- Carries battery plug, video antenna and receiver antenna at a quadcopter's tail.
- Datum: midway between two round posts, 5 mm across, at x = ±12.5 mm; z = 0 on the deck, y forward.
- Plates close it in at z = 0 and 25 mm. They must clamp the posts, not this part. The deck ends at y = -5.
- XT60 panel plug: face 15.8 x 8.1 mm, M2.5 screws 20.5 mm apart, flange behind the panel. It takes a 50 N push, and fingers must pinch the mating plug.
- SMA socket: 1/4-36 thread, 8 mm hexagon behind the panel, which must not turn. Its antenna leans back 45 degrees.
- Receiver antenna: a cross bar of 3.6 mm, set low, fitted from below without tools.
- Hard landings and sun.
- Quantity: 12,000 a year.

Hard landings and a tool-free snap ask for a tough, springy plastic, so the mount is moulded in a hard grade of TPU. It is coloured with carbon black, since sunlight makes unprotected TPU brittle. Walls are about 2 mm, with 1 degree of draft.

Battery plug and SMA socket share one face sloped at 45 degrees. It gives the antenna its lean, and sends a push on the plug forward and down, into posts and deck. The two screw heads take 25 N each, about 2 MPa on the plastic.

Two sleeves slip over the posts. Their bores narrow from 5.1 to 4.8 mm at mid height, so they stretch and grip. At 24.8 mm high, the part leaves the clamping to the posts.

The plug sits on a raised pad with low walls beside it, for fingers. Two ribs 8.2 mm apart hold the SMA hexagon. In each rear fin a keyhole with a 2.9 mm neck snaps over the 3.6 mm bar.

The windows have straight sides where the mould's halves meet, so no slide is needed.

The model, in build123d:

```python
"""Tail mount."""

import math
from functools import cache
from build123d import *

CLEAR_HEIGHT = 25
BODY_HALF = 17.5
POST_X = 12.5
TAIL_WALL, TAIL_DRAFT = 2, 1
TAIL_HIGH = CLEAR_HEIGHT - 0.2  # the plates clamp the standoffs, not the moulding
TAIL_FRONT, TAIL_END, TAIL_RAKE = 5.2, -36.8, 3  # both ends lean in, for the mould's halves to shut on
TAIL_HALF, FIN_OUT, FIN_IN = 15.8, 15.3, 13.2
TAIL_PLAN = [(FIN_OUT, TAIL_END - 1), (FIN_OUT, -23, 10), (TAIL_HALF, -19, 10), (TAIL_HALF, -6, 4), (17, -3.5, 4), (17, TAIL_FRONT + 0.3, 4.5)]
TAIL_ROOM = [(FIN_IN, TAIL_END - 1), (FIN_IN, -19, 3), (14, -16, 3), (14, -4.4, 1), (8.4, -4.4, 3.5), (8.4, TAIL_FRONT + 1)]  # between the walls and the sleeves
TAIL_BORE, TAIL_GRIP, TAIL_LEAD_IN = 5.1, 4.8, 0.4  # each sleeve narrows to its middle, and stretches over its standoff
TAIL_SLOPE, TAIL_RIDGE = 45, -9.5  # the face of the battery plug's pad
TAIL_STEP, TAIL_BEVEL = 1.5, 50  # pad, boss and ribs stand proud of the slope
TAIL_PANEL = TAIL_STEP + TAIL_WALL
XT60_DOWN, SMA_DOWN = 6.5, 19.5  # down the slope from the ridge
TAIL_PAD, TAIL_RIB_X = (25.6, 11, 3), 9
LEDGE_Z, LEDGE_END, LEDGE_R = 4.8, -33.5, 70  # a bowed ledge roofs the dipole
FIN_ROOT, FIN_TIP, FIN_R = 13.5, 9.5, 2  # low beside the battery plug, so that fingers can pinch it
FIN_FLARE, FLARE_LEAN = 0.3, 4  # each fin's foot leans out, for the mould's halves to shut on in the keyhole
XT60_FACE = (15.8, 8.1)
XT60_SCREWS = 20.5
XT60_KEY, XT60_PLAY, XT60_HOLE = 2.6, 0.2, 2.7
WINDOW_SIDE, SCREW_LAND = 4, 1  # the mould's halves meet in each window, so these have straight sides, and each screw's hole is relieved behind a short land
SMA_HOLE = 6.6
SMA_FLATS = 8
SMA_BOSS = 10.6
SMA_HEAD = 2
SMA_PLAY = 0.2
DIPOLE_BAR = 3.6
DIPOLE_BOSS = 4.4
DIPOLE_PLAY = 0.2
DIPOLE_AT = (-30.2, LEDGE_Z - DIPOLE_BOSS / 2)
DIPOLE_BARB = 0.35  # it snaps up into a keyhole in each fin
DOWN = (Align.CENTER, Align.CENTER, Align.MAX)


def rounded(corners, radius=0):
    """A face through corners (x, y) or (x, y, radius)."""
    spots, arcs = [Vector(c[0], c[1]) for c in corners], []
    for k, corner in enumerate(corners):
        r, at = corner[2] if len(corner) > 2 else radius, spots[k]
        back, on = (spots[k - 1] - at).normalized(), (spots[(k + 1) % len(spots)] - at).normalized()
        half = math.acos(back.dot(on)) / 2
        arcs.append((at + back * (r / math.tan(half)), at + (back + on).normalized() * (r / math.sin(half) - r), at + on * (r / math.tan(half))))
    edges = []
    for before, arc in zip(arcs[-1:] + arcs, arcs):
        if (arc[0] - before[2]).length > 1e-6:
            edges.append(Edge.make_line(before[2], arc[0]))
        if (arc[2] - arc[0]).length > 1e-6:
            edges.append(Edge.make_three_point_arc(*arc))
    face = Face(Wire(edges))
    return face if face.normal_at().Z > 0 else -face


def left(corners):
    """The same corners on the left side, in running order."""
    return [(-c[0], *c[1:]) for c in corners[::-1] if c[0]]


def whole(half):
    return half + left(half)


def polar(radius, angle):
    return radius * math.cos(math.radians(angle)), radius * math.sin(math.radians(angle))


def turned(profile):
    """A half section through (radius, z), ready to revolve about z."""
    return Plane.XZ * rounded(profile)


TAIL_FACE = Plane((0, TAIL_RIDGE, TAIL_HIGH), x_dir=(1, 0, 0), z_dir=(0, *polar(1, 90 + TAIL_SLOPE)))  # its y runs up the slope


def xt60_face(grow=0, key=XT60_KEY):
    """The XT60's outline, keyed by two cut corners."""
    x, y = XT60_FACE[0] / 2 + grow, XT60_FACE[1] / 2 + grow
    return rounded([(-x, -y), (x - key, -y), (x, -y + key), (x, y - key), (x - key, y), (-x, y)], 0.5)


def on_slope(down, depth):
    """A point of the tail's side view, as (y, z): so far down the pad's face, and so deep behind it."""
    return tuple(TAIL_FACE.from_local_coords((0, -down, -depth)))[1:]


def at_height(z, depth):
    """The same, by its height."""
    slope = math.radians(TAIL_SLOPE)
    return on_slope((TAIL_HIGH - z - depth * math.cos(slope)) / math.sin(slope), depth)


@cache
def tail_body():
    """The tail's outside, before it is hollowed."""
    rake, ledge = math.tan(math.radians(TAIL_RAKE)), LEDGE_Z + TAIL_WALL
    roof = [(TAIL_FRONT, 0), (TAIL_FRONT - TAIL_HIGH * rake, TAIL_HIGH), (*at_height(TAIL_HIGH, TAIL_STEP), 1)]
    fins = [*roof, at_height(FIN_ROOT, TAIL_STEP), (TAIL_END + FIN_TIP * rake, FIN_TIP, FIN_R), (TAIL_END, 0)]
    trough = [at_height(TAIL_HIGH, TAIL_STEP), at_height(ledge, TAIL_STEP), (TAIL_END - 1, ledge), (TAIL_END - 1, TAIL_HIGH)]
    flare = [(FIN_OUT + FIN_FLARE, 0), (FIN_OUT + FIN_FLARE - FIN_TIP * math.tan(math.radians(FLARE_LEAN)), FIN_TIP)]
    between = FIN_IN - LEDGE_Z * math.tan(math.radians(TAIL_DRAFT))
    with BuildPart(mode=Mode.PRIVATE) as open_rear:
        extrude(Plane.YZ * rounded(trough), TAIL_HALF, both=True)
        with BuildSketch(Plane.XY.offset(LEDGE_Z)), Locations((0, LEDGE_END + LEDGE_R)):
            Circle(LEDGE_R + 10)
            Circle(LEDGE_R, mode=Mode.SUBTRACT)
        extrude(amount=TAIL_WALL)
        extrude(Plane.XZ * rounded(whole([(between, LEDGE_Z), (between + (TAIL_HIGH - LEDGE_Z) * math.tan(math.radians(TAIL_DRAFT)), TAIL_HIGH)])), 1 - TAIL_END, dir=(0, -1, 0),
                mode=Mode.INTERSECT)
    with BuildPart() as body:
        extrude(rounded(whole(TAIL_PLAN)), TAIL_HIGH, taper=TAIL_DRAFT)
        extrude(Plane.XZ.offset(-TAIL_END / 2) * rounded(whole(flare)), -TAIL_END / 2 + 1, dir=(0, -1, 0))
        extrude(Plane.YZ * rounded(fins), BODY_HALF, both=True, mode=Mode.INTERSECT)
        add(open_rear.part, mode=Mode.SUBTRACT)
        spread = TAIL_STEP * math.tan(math.radians(TAIL_BEVEL))
        with BuildSketch(TAIL_FACE.offset(-TAIL_STEP)), Locations((0, -XT60_DOWN)):
            RectangleRounded(TAIL_PAD[0] + 2 * spread, TAIL_PAD[1] + 2 * spread, TAIL_PAD[2] + spread)
        extrude(amount=TAIL_STEP, taper=TAIL_BEVEL)
        with Locations(TAIL_FACE * Pos(0, -SMA_DOWN)):
            Cone(SMA_BOSS / 2 + spread, SMA_BOSS / 2, TAIL_STEP, align=DOWN)
        rib = rounded([on_slope(XT60_DOWN, 0), at_height(ledge, 0), at_height(ledge, TAIL_STEP), on_slope(XT60_DOWN, TAIL_STEP)])
        extrude([Plane.YZ.offset(side * TAIL_RIB_X) * rib for side in (-1, 1)], TAIL_WALL / 2, both=True)
    return body.part


@cache
def tail_room():
    """What the mould's core takes out from below: the room for plug, socket and leads, and the dipole's keyholes."""
    eaves, (y, z), r = TAIL_HIGH - TAIL_WALL, DIPOLE_AT, DIPOLE_BAR / 2
    ceiling = [(TAIL_FRONT + 1, 0), (TAIL_FRONT + 1, eaves), (*at_height(eaves, TAIL_PANEL), 1), at_height(LEDGE_Z, TAIL_PANEL), (TAIL_END - 1, LEDGE_Z), (TAIL_END - 1, 0)]
    rib = [on_slope(SMA_DOWN - SMA_FLATS / 2 - SMA_HEAD, TAIL_PANEL), on_slope(SMA_DOWN - SMA_FLATS / 4, TAIL_PANEL + SMA_HEAD), at_height(LEDGE_Z, TAIL_PANEL + SMA_HEAD), at_height(LEDGE_Z, TAIL_PANEL)]
    half = (XT60_HOLE + XT60_PLAY) / 2
    relief = [on_slope(XT60_DOWN - half, TAIL_PANEL), on_slope(XT60_DOWN - half, SCREW_LAND), on_slope(XT60_DOWN + half, SCREW_LAND), on_slope(XT60_DOWN + 3 * half, TAIL_PANEL)]
    with BuildPart() as room:
        extrude(rounded(whole(TAIL_ROOM)), TAIL_HIGH, taper=TAIL_DRAFT)
        extrude(Plane.YZ * rounded(ceiling), BODY_HALF, both=True, mode=Mode.INTERSECT)
        extrude([Plane.YZ.offset(side * (SMA_FLATS + SMA_PLAY + TAIL_WALL) / 2) * rounded(rib) for side in (-1, 1)], TAIL_WALL / 2, both=True, mode=Mode.SUBTRACT)
        extrude([Plane.YZ.offset(side * XT60_SCREWS / 2) * rounded(relief) for side in (-1, 1)], half, both=True)
        with BuildSketch(Plane.YZ), Locations((y, 0)):
            add(rounded(whole([(r + DIPOLE_PLAY, 0), (r - DIPOLE_BARB, z / 2), (r - DIPOLE_BARB, z)])))
            with Locations((0, z)):
                Circle(r)
        extrude(amount=BODY_HALF, both=True)
    return room.part


def tail_bore(upper):
    """Half of a sleeve's bore, from its mouth to its middle."""
    mouth, c = TAIL_BORE / 2, TAIL_LEAD_IN
    half = [(0, 0), (mouth + c, 0), (mouth, c), (TAIL_GRIP / 2, TAIL_HIGH / 2), (0, TAIL_HIGH / 2)]
    return Solid.revolve(turned([(r, TAIL_HIGH - z if upper else z) for r, z in half]), 360, Axis.Z)


def tail_windows():
    """For the battery plug, its screws and the antenna socket."""
    point = WINDOW_SIDE / 2 + SMA_HOLE / 2 * math.tan(math.radians(30))
    with BuildPart(mode=Mode.PRIVATE) as windows:
        with BuildSketch(TAIL_FACE):
            with Locations((0, -XT60_DOWN)):
                add(xt60_face(XT60_PLAY, (XT60_FACE[1] - WINDOW_SIDE) / 2))
                with GridLocations(XT60_SCREWS, 0, 2, 1):
                    Circle(XT60_HOLE / 2)
            with Locations((0, -SMA_DOWN)):
                add(rounded(whole([(0, -point), (SMA_HOLE / 2, -WINDOW_SIDE / 2), (SMA_HOLE / 2, WINDOW_SIDE / 2), (0, point)])))
        extrude(amount=-TAIL_PANEL)
    return windows.part


with BuildPart() as mount:
    add(tail_body())
    add([tail_room(), tail_windows()], mode=Mode.SUBTRACT)
    with GridLocations(2 * POST_X, 0, 2, 1):
        add([tail_bore(upper) for upper in (False, True)], mode=Mode.SUBTRACT)

result = mount.part
```
